A hand-steered flying toy finds hands with infrared light sent out from its rim. This part holds one emitter there and narrows its beam. The datum is the centre of the part's outer end; from there its axis runs inward and rises at 22°.

- Emitter: 3 mm body, domed, 4.2 mm long in front of a flange 3.8 mm across and 1 mm thick. It goes in from the inner end.
- The outer end sits in a 5.15 mm round seat in a curved wall about 1.2 mm thick.
- A spoke below has an upright slot, 4 mm along the spoke and 1.25 mm wide. Its centre is 8.4 mm inward and 4.8 mm below the datum; the plate there is about 1.2 mm thick.
- The direction must hold through falls of 1.5 m.
- No light may leak sideways, and most of the beam should stay within about 20° of the axis.
- Glue is allowed. 600,000 a year.

Light must leave only at the front, so the tube is black ABS, injection moulded.

It is 5 mm across at the seat and 10.5 mm long. The emitter's flange stops on a step 9 mm from the nose, which puts the tip of its dome 4.8 mm behind the opening. With a bore of about 3.3 mm at the mouth, light from the dome's tip leaves within atan(1.64 / 4.8) = 19° of the axis. The last 3 mm of the bore before the step is 3.15 mm wide and guides the emitter's body, with room for glue.

If the tube ended at the step, the emitter's flange would stay outside it, and light would leak sideways from that 1 mm thick edge. So a collar runs on 1.5 mm past the step. It is 4.1 mm wide inside, which leaves the flange 0.15 mm all round, and its wall is at least 0.75 mm thick. The 0.5 mm that it stands out behind the flange is filled, round the leads, with black glue that stops infrared.

A round seat alone would let the tube turn and tip. A flat peg, 1.1 × 1.5 mm, reaches 8.2 mm from the axis through the slot in the spoke. It stops turning and sideways tipping, but not tipping up and down: the slot is 4 mm long, and the seat's 0.15 mm of play in a 1.2 mm wall allows up to atan(0.15 / 1.2) = 7°. So a dab of glue in seat and slot must hold the tube at its 22°, and a jig must keep it at that angle until the glue has set. The model below is only the bare tube: the black glue behind the flange, the glue in seat and slot, and the jig belong to assembly. The outside is widest at the peg, 5.5 mm from the nose, so the mould parts there and a pin from each half forms the bore. Two small ears stand at the same height.

CAD program (FreeCAD, mm):

```python
"""Sensor tube. Narrows the emitter's beam. Nose at z = 0; the peg stands in a hole of the spoke."""

import FreeCAD as App
import Part
from FreeCAD import Vector

GLUE_GAP = 0.15
TUBE_D = 5
TUBE_L = 9  # to the step that stops the emitter's flange
TUBE_GRIP = 3
PEG_AT, PEG_L, PEG_W, PEG_T = 5.5, 8.2, 1.1, 1.5
EAR_SPAN, EAR_W = 6.6, 1.4
LED_D, LED_FLANGE, LED_BASE = 3, 3.8, 1
COLLAR_GLUE = 0.5  # depth of the black glue behind the flange

r, grip = TUBE_D / 2, (LED_D + GLUE_GAP) / 2
# the collar round the flange
pocket, end = LED_FLANGE / 2 + GLUE_GAP, TUBE_L + LED_BASE + COLLAR_GLUE
profile = [(grip + 0.06, 0), (r - 0.3, 0), (r, 0.3), (r, TUBE_GRIP), (r + 0.4, PEG_AT), (r + 0.35, end), (pocket + 0.05, end), (pocket, TUBE_L), (grip + 0.15, TUBE_L), (grip, TUBE_L - 0.15),
           (grip, TUBE_L - TUBE_GRIP)]
points = [Vector(x, 0, z) for x, z in profile]
tube = Part.Face(Part.makePolygon(points + points[:1])).revolve(Vector(0, 0, 0), Vector(0, 0, 1), 360)

peg = Part.makeBox(PEG_L - r + 0.5, PEG_W, PEG_T, Vector(-PEG_L, -PEG_W / 2, PEG_AT - PEG_T / 2))
ear = Part.makeBox(EAR_W, EAR_SPAN / 2 - r + 0.5, PEG_T, Vector(-EAR_W / 2, r - 0.5, PEG_AT - PEG_T / 2))
other_ear = ear.mirror(Vector(0, 0, 0), Vector(0, 1, 0))

result = tube.multiFuse([peg, ear, other_ear]).removeSplitter()
Part.show(result)
```
